- Keeps fingers from a propeller that turns at 2,800 rpm in the outlet duct of a pool robot. It must stop test probe 19 of IEC 61032, 5.6 mm across.
- The duct is two half shells, screwed together round the grille. Datum: the duct's axis.
- Bore 61 mm. A groove in it is 65.5 mm across and 2.3 mm wide at its bottom, and flares to 6.2 mm at the bore.
- Two keys, 3 mm wide, stand in the groove at opposite sides, in to a radius of 31.2 mm.
- 5 l/s flows through, and the jet also drives the robot, so lost pressure is lost thrust.
- Always wet, chlorinated, 0 to 45 °C, out of the sun.
- 40,000 a year.

Slots narrower than 5.6 mm stop the probe; fewer and thinner bars save thrust. Nine bars at 6.5 mm pitch, each 1.6 mm thick at its middle, leave slots of 4.9 mm. Three cross bars of the same section tie them, one at half length and one 15 mm to either side of it, so that a finger can't spread them. With the middle one alone, each half of a long bar spans 29 mm, with a second moment of 1.17 mm⁴ sideways. To open a slot to 5.6 mm, two bars must each give 0.35 mm, which then takes only 192 × 2,200 × 1.17 × 0.35 / 29³ = 7 N on each. The probe's round tip wedges them that far apart with a push of less than 10 N. The outer two cut the spans to 14 mm, and the same opening takes 192 × 2,200 × 1.17 × 0.35 / 14³ = 63 N on each. The probe must push hardest when each bar has given 0.22 mm and presses back with 39.6 N. The slope of the tip there is 0.316, so the push is 2 × 39.6 × 0.316 = 25 N, even without friction.

About 68% of the opening stays free, against 73% with one cross bar. The water passes at 0.005 / 0.00193 = 2.6 m/s. The bars thin to 1.2 mm at both faces, which eases the flow and gives draft to both halves of the mould.

The rim is 5 mm thick at the bore and narrows to 2 mm at 65.2 mm across, so it centres itself in the flared groove. Two notches of 3.3 mm fit the keys and keep it from turning. It needs no screws.

ABS is stiff enough with three cross bars, and sees no sun here. The grille is injection moulded, parted on its middle plane. A flat on the rim keeps the gate's mark out of the groove.

CAD program (build123d, mm):

```python
"""Outlet grille."""

from build123d import *

DUCT_R = 30.5
GRILLE_R = 32.6
GRILLE_T = 5
GRILLE_KEY = 3
GRILLE_BARS, GRILLE_PITCH = 9, 6.5  # slots of 4.9, narrower than a child's finger (IEC 61032 probe 19)
GRILLE_CROSS = (-15, 0, 15)  # cross bars: they leave spans of 14, which a finger can't spread


def face(points, plane=Plane.XZ):
    """A flat outline through (a, b), or (a, b, corner radius)."""
    clockwise = sum(p[0] * q[1] - p[1] * q[0] for p, q in zip(points, [*points[1:], points[0]])) < 0
    shape = Face(Wire.make_polygon([(p[0], p[1], 0) for p in (points[::-1] if clockwise else points)]))
    for a, b, *radius in points:
        if radius:
            shape = shape.fillet_2d(radius[0], [shape.vertices().sort_by_distance((a, b, 0))[0]])
    return plane * (shape if shape.normal_at().Z > 0 else -shape)


half = GRILLE_T / 2
with BuildPart() as grille:
    for k in range(GRILLE_BARS):
        x = (k - (GRILLE_BARS - 1) / 2) * GRILLE_PITCH
        extrude(face([(x - 0.6, -half), (x + 0.6, -half), (x + 0.8, 0), (x + 0.6, half), (x - 0.6, half), (x - 0.8, 0)]), GRILLE_R, both=True)
    for y in GRILLE_CROSS:
        extrude(face([(y - 0.6, -half), (y + 0.6, -half), (y + 0.8, 0), (y + 0.6, half), (y - 0.6, half), (y - 0.8, 0)], Plane.YZ), GRILLE_R, both=True)
    Cylinder(DUCT_R + 0.3, GRILLE_T, mode=Mode.INTERSECT)
    revolve(face([(DUCT_R - 0.3, -half), (DUCT_R + 0.6, -half), (GRILLE_R, -1), (GRILLE_R, 1), (DUCT_R + 0.6, half), (DUCT_R - 0.3, half), (DUCT_R - 0.5, 0)]), Axis.Z)
    with PolarLocations(GRILLE_R, 2):  # notches for the duct's keys
        Box(3.2, GRILLE_KEY + 0.3, GRILLE_T, mode=Mode.SUBTRACT)
    split(bisect_by=Plane.XZ.offset(0.5 - GRILLE_R))  # a flat sinks the gate's mark

result = grille.part
```
